- Left-hand post of a tool holder rack, carrying one end of eight rails. Datum: the post's foot, the middle of its depth, and the vertical plane its rail side must form. Minus is toward the front.
- Rails: two M8 bolts each, driven from the rail side, at −28.1 mm depth and 88.6 height, and at +14.4 and 131.1. The pattern repeats every 210 mm upward.
- Front face, at −100: M8 bolts at 234.2 (brace) and 1603 mm (guard). The guard's thread is in a bar 25 × 8 × 50 inside the post.
- Rear face, at +100: M8 bolts at 96, 146, 1570 and 1620 mm.
- Front and rear bolts lie 17.5 mm outward of the rail plane.
- Height 1638 mm, between a foot plate and a cap.
- Outward room: 37 mm.
- Load: 3.14 kN down, acting 99 mm ahead of the middle.
- Coolant mist. 500 a year.

Bolts arrive from three sides, and their threads must stay in the post. A closed tube would hide the nuts, so this is a channel open outward, laser-cut from 2 mm S235 and folded four times.

The web is 200 mm and forms the rail plane. The flanges are 35 wide and put the front and rear bolts on their centreline. Lips of 35 mm stiffen the free edges and leave a 130 mm opening, through which a welding electrode reaches each nut.

The load gives about 5 MPa direct. Its offset adds 3.14 kN × 99 mm = 310 N m, or 10 MPa through the flange holes. Strength is no issue at 2 mm; the folds are there for stiffness.

Every hole is 10.6 mm, to take the pilot of an M8 weld nut, so one hole size serves all. The guard's bolt simply passes through its hole to the bar.

CAD program (CadQuery, mm):

```python
"""Left upright."""

from math import cos, radians
import cadquery as cq

SHEET, PLATE, BRACKET_T = 2, 4, 5
NUT_HOLE = 10.6
HEIGHT = 1700
POST_W, POST_D, POST_LIP, POST_Y = 35, 200, 35, 435
RUNNER_H = 40
CAP_H = 12
CAP_Z = HEIGHT - BRACKET_T - 1
POST_Z = RUNNER_H + PLATE
POST_H = CAP_Z - CAP_H - POST_Z
TIE_H = 110
TIE_BOLTS = (-25, 25)
TIE_ZS = (165, CAP_Z - TIE_H / 2)
BRACE_L = 310
BRACE_ANGLE = 45
BRACE_BOLT = 18
BRACE_RUN = BRACE_L * cos(radians(BRACE_ANGLE))
BRACE_Z = RUNNER_H + SHEET / 2 + BRACE_RUN
BRACKET_BOLT = 53
TIERS, TIER_PITCH, TIER_Z, RAIL_Y, TILT = 8, 210, 168, 414, 45
RAIL_BOLTS = (-30, 30)
RAIL_BOLT_DROP = 20
RAILS = [cq.Location((0, RAIL_Y, TIER_Z + i * TIER_PITCH), (1, 0, 0), TILT) for i in range(TIERS)]


def rail_bolts(rail, x=0):
    return [(rail * cq.Location((x, y, -RAIL_BOLT_DROP))).toTuple()[0] for y in RAIL_BOLTS]


def rounded_bar(width, depth, radius):
    """Full-height bar on the post's centre line, with rounded upright edges."""
    return (
        cq.Workplane("XY", origin=(side * POST_W / 2, 0, 0))
        .rect(width, depth)
        .extrude(POST_H)
        .edges("|Z")
        .fillet(radius)
    )


FRONT_NUTS = [BRACE_Z + BRACE_BOLT, HEIGHT - BRACKET_BOLT]
BACK_NUTS = [z + dz for z in TIE_ZS for dz in TIE_BOLTS]
side = -1

edge = POST_D / 2 - POST_LIP
bend = 1.5 * SHEET  # radius of the sheet's middle line
upright = rounded_bar(POST_W, POST_D, bend + SHEET / 2).cut(
    rounded_bar(POST_W - 2 * SHEET, POST_D - 2 * SHEET, bend - SHEET / 2)
)

# opening between the lips
upright = upright.cut(
    cq.Workplane("XY", origin=(side * POST_W, 0, 0)).rect(4 * SHEET, 2 * edge).extrude(POST_H)
)

# rail bolts, through the web
upright = upright.cut(
    cq.Workplane("YZ")
    .pushPoints([(p[1] - POST_Y, p[2] - POST_Z) for r in RAILS for p in rail_bolts(r)])
    .circle(NUT_HOLE / 2)
    .extrude(SHEET, both=True)
)

# nuts in the front and back faces
for face, heights in ((-POST_D / 2, FRONT_NUTS), (POST_D / 2, BACK_NUTS)):
    upright = upright.cut(
        cq.Workplane("XZ", origin=(0, face, 0))
        .pushPoints([(side * POST_W / 2, z - POST_Z) for z in heights])
        .circle(NUT_HOLE / 2)
        .extrude(SHEET, both=True)
    )

result = upright
```
